A suction fan turning at 18,000 rpm hums if it is screwed hard to a thin plastic dust bin. We hold it by two ears and want something soft above and below each ear.

Each ear is 2 mm thick and 10 mm wide, with a 6 mm hole. Through the hole stands a 5.2 mm post from the bin. Below the ear is a boss about 8 mm across; above it, a 9 mm washer is screwed down onto the post. That leaves 1.2 mm on each side of the ear.

The fan weighs 125 g. The air round it is warm, dry and filtered, and the fan must still be held without rattle after three years. Four per robot, 200,000 a year.

A flat ring is enough here, because the post already sets the height and the screw can't overtighten it. At 1.5 mm thick in a 1.2 mm gap, each ring is squeezed by 20 percent. The ear is then gripped from both sides and touches neither boss nor washer.

The hole is 5.2 mm, the post's own size, so the ring centres itself. The outside is 11.2 mm, which covers the washer all round and leaves a band 3 mm wide, twice the thickness, that cuts cleanly and doesn't roll up when the fan is lowered on.

EPDM keeps its spring in warm air for years. The ring is cut from sheet with a steel-rule die: it has no shape in its thickness, so a rubber mould would add cost for nothing. All four are alike, so nobody can mix up top and bottom.

The part in CadQuery (millimetres):

```python
"""Fan cushion."""

import cadquery as cq

FAN_SPIGOT = 5.2

outer = FAN_SPIGOT + 6
inner = FAN_SPIGOT
length = 1.5

result = cq.Workplane("XY").circle(outer / 2).circle(inner / 2).extrude(length)
```
